In a robot's wheel suspension, a coil spring stands on the tail of a swinging steel arm. The seat between them centres the spring and takes the blow of the end stop.

- Spring: 40 mm outside, 3.2 mm wire, ground ends; 46 N at rest and about 82 N fully pressed.
- Tail: 4 mm plate with a 27 mm hole on the spring's axis.
- A fixed upright rod of 10 mm passes through the middle. The tail's top is 198 mm behind the arm's pivot and 34 mm above it, and the arm swings 5 degrees each way. The rod must never touch.
- End stop: a 25 mm polyurethane buffer on the rod, whose lower face is 27 mm above the tail's top at rest. It must land on the seat at the end of the upward swing.
- Damp floor, no greasing.
- Two per robot, 300 a year.

Acetal doesn't rust and lets the spring's end turn slightly without grease. The seat is round throughout, so it is turned from bar, with the lower pilot cut in a second chucking.

The pilot is 26.7 mm across and 3 mm deep. It drops into the 27 mm hole and stays inside the 4 mm plate. A 44 mm flange, 3 mm thick, carries the spring. Above it a 33 mm spigot fits the spring's 33.6 mm inside diameter.

The bore follows from the swing. The seat's top is 43 mm above the pivot, so at 5 degrees it shifts 43 x sin 5° + 198 x (1 − cos 5°) = 4.5 mm. A 22 mm bore gives the 10 mm rod 6 mm all round.

The spigot's top is 9 mm above the tail, which leaves 18 mm to the buffer. The tail rises 17 mm in 5 degrees, and the tilted far edge a little more, so the buffer meets the ring there.

The model, in CadQuery:

```python
"""Spring seat."""

import cadquery as cq

CUP_D, CUP_T, CUP_SPIGOT, CUP_H, CUP_BORE, CUP_HOLE, CUP_FOOT = 44, 3, 33, 9, 22, 27, 3
CUP_PILOT = CUP_HOLE - 0.3


def turned(*points):
    """A body of revolution about z, from the corners (radius, z) of its half section."""
    return cq.Workplane("XZ").polyline(points).close().revolve(360, (0, 0), (0, 1))


bore, pilot, spigot = CUP_BORE / 2, CUP_PILOT / 2, CUP_SPIGOT / 2

result = turned((bore, -CUP_FOOT), (pilot - 0.5, -CUP_FOOT), (pilot, 0.5 - CUP_FOOT), (pilot, 0), (CUP_D / 2, 0), (CUP_D / 2, CUP_T),
                (spigot, CUP_T), (spigot, CUP_H - 1), (spigot - 1, CUP_H), (bore, CUP_H))
```
